We need the fixed body of a 24 V, 25 W brake magnet, 1,500 a year, that closes the rear end of a vehicle motor against dust and water. Its face pulls a steel plate, 93 mm across with a 34 mm hole, over a 0.3 mm gap against six springs, 373 N in all, each 8 mm across and 19.8 mm long when fitted, at 41.5 mm radius, 15° either side of 60°, 180° and 300°. At those angles, on 40.5 mm radius, come M5 screws and the 7.5 × 6 mm tails of three guide posts; at 90° and 270° M4 screws must reach the plate from outside for a hand release; a housing ring of 97 mm bore sits on the first 4.7 mm; the coil's 3 mm lead leaves forward at −10°, counted anticlockwise as seen from the back, through a notch in the plate's edge to a gland in that ring; and an angle sensor on the shaft must be spared the field.

The body is the magnet's iron path, so it is turned from mild steel S235, and the off-centre pockets are milled.

A ring pocket from 50 to 70 mm, 19.5 mm deep, holds the coil. The inner pole left inside it has 1,056 mm² of face and needs only about 0.8 T to beat 373 N, far from saturation. The back is 8.5 mm thick, which gives the flux π × 50 × 8.5 = 1,335 mm², more than the pole. In the middle a recess 34 mm across and 6 mm deep keeps the pole away from the shaft, and so from the sensor.

The spring pockets have the coil's depth, which sets the springs' length with the gap. A 2.2 mm wall parts them from the coil.

Behind the 97 mm seat the body grows to 106 mm, a shoulder for the housing ring. The M5 heads sit in 6 mm deep scallops. The two release holes have M6 threads at their outer ends, so plugs can seal them.

The model, in build123d:

```python
"""Magnet body."""

from math import cos, radians, sin
from build123d import *

ROOT = -0.5  # radius at turned shoulders
PITCH = {3: 0.5, 4: 0.7, 5: 0.8, 6: 1, 8: 1.25, 10: 1.5}
CLEARANCE = {3: 3.4, 4: 4.5, 5: 5.5, 6: 6.6, 10: 11}
FRAME_S = 32
FRAME_L = 178
REAR_S = FRAME_S + FRAME_L
REAR_L = 24
BRAKE_S = REAR_S + REAR_L
BRAKE_L = 18
MAGNET_D, MAGNET_L, MAGNET_FLAT = 106, 28, 47
BRAKE_RECESS = 5
COUNTERPLATE_T = 4.8
DISC_T = 7.4
ARMATURE_T = 5.8
ARMATURE_BORE = 34
AIR_GAP = 0.3
COUNTERPLATE_S = BRAKE_S - BRAKE_RECESS
DISC_S = COUNTERPLATE_S + COUNTERPLATE_T
ARMATURE_S = DISC_S + DISC_T
MAGNET_S = ARMATURE_S + ARMATURE_T + AIR_GAP
BRAKE_SCREW_R = 40.5
BRAKE_SCREW_ANGLES = (60, 180, 300)
SCALLOP_W = 13
SCALLOP_DEPTH = 6
SLEEVE_TAIL = (7.5, 6)
COIL_BORE, COIL_D, POCKET_DEPTH, POLE_RECESS = 50, 70, 19.5, 6  # 25 W pull 1300 N when hot, and 690 N once the gap has worn to 0.5
SPRING_R = 41.5
SPRING_SPREAD = 15
SPRING_D = 8
RELEASE_ANGLES, RELEASE_THREAD = (90, 270), 8  # with the M6 plugs out, two M4 x 35 screws draw the armature off, and the vehicle can be pushed
GLAND_ANGLE = -10


def figure(corners, plane=Plane.XY):
    """A polygon through corners (u, v, edge): an edge above 0 is a chamfer, below 0 a radius."""
    with BuildSketch(plane) as sketch:
        Polygon(*[corner[:2] for corner in corners], align=None)
        for u, v, *edge in corners:
            if edge:
                vertex = sketch.vertices().sort_by_distance((u, v, 0))[0]
                chamfer(vertex, edge[0]) if edge[0] > 0 else fillet(vertex, -edge[0])
    return sketch.sketch


def section(outline):
    """The half section of a round piece, from corners (diameter, z, edge)."""
    return figure([(d / 2, *rest) for d, *rest in outline], Plane.XZ)


def polar(r, angle):
    return r * cos(radians(angle)), r * sin(radians(angle))


BRAKE_SCREWS_AT = [polar(BRAKE_SCREW_R, a) for a in BRAKE_SCREW_ANGLES]
RELEASE_AT = [polar(BRAKE_SCREW_R, a) for a in RELEASE_ANGLES]
SPRINGS_AT = [polar(SPRING_R, a + side * SPRING_SPREAD) for a in BRAKE_SCREW_ANGLES for side in (-1, 1)]
MAGNET_SEAT = 97
MAGNET_SHOULDER = BRAKE_S + BRAKE_L - MAGNET_S
MAGNET_BODY = [
    (0, POLE_RECESS), (ARMATURE_BORE, POLE_RECESS), (ARMATURE_BORE, 0), (MAGNET_SEAT, 0, 0.4), (MAGNET_SEAT, MAGNET_SHOULDER, ROOT), (MAGNET_D, MAGNET_SHOULDER, 0.3),
    (MAGNET_D, MAGNET_L, 1), (0, MAGNET_L),
]  # the recess keeps the coil's field out of the shaft and the encoder
FLAT_FROM, LEAD_SLOT = 7, (6, 6, 43)  # the slot in which the coil's lead is potted: width, depth, radius at which its round end is centred

with BuildPart() as body:
    revolve(section(MAGNET_BODY), Axis.Z)
    with BuildSketch(Plane.XY.offset(FLAT_FROM)):
        with Locations((0, MAGNET_FLAT + 5)):
            Rectangle(60, 10)
    extrude(amount=MAGNET_L, mode=Mode.SUBTRACT)
    with BuildSketch(Plane.XY.offset(MAGNET_L)):
        for angle in BRAKE_SCREW_ANGLES:
            with PolarLocations(BRAKE_SCREW_R + 6, 1, angle):
                SlotCenterToCenter(12, SCALLOP_W)
    extrude(amount=-SCALLOP_DEPTH, mode=Mode.SUBTRACT)
    with BuildSketch():  # pockets for coil and springs
        Circle(COIL_D / 2)
        Circle(COIL_BORE / 2, mode=Mode.SUBTRACT)
        with Locations(*SPRINGS_AT):
            Circle(SPRING_D / 2 + 0.25)
    extrude(amount=POCKET_DEPTH, mode=Mode.SUBTRACT)
    with BuildSketch():
        with PolarLocations(LEAD_SLOT[2] - 5, 1, GLAND_ANGLE):
            SlotCenterToCenter(10, LEAD_SLOT[0])
    extrude(amount=LEAD_SLOT[1], mode=Mode.SUBTRACT)
    with Locations(*[Location(at, (180, 0, 0)) for at in BRAKE_SCREWS_AT]):
        CounterBoreHole(CLEARANCE[5] / 2, SLEEVE_TAIL[0] / 2, SLEEVE_TAIL[1] + 1)
    with Locations(*[(*at, MAGNET_L) for at in RELEASE_AT]):
        CounterBoreHole((6 - PITCH[6]) / 2, 3, RELEASE_THREAD)  # M6

result = body.part
```
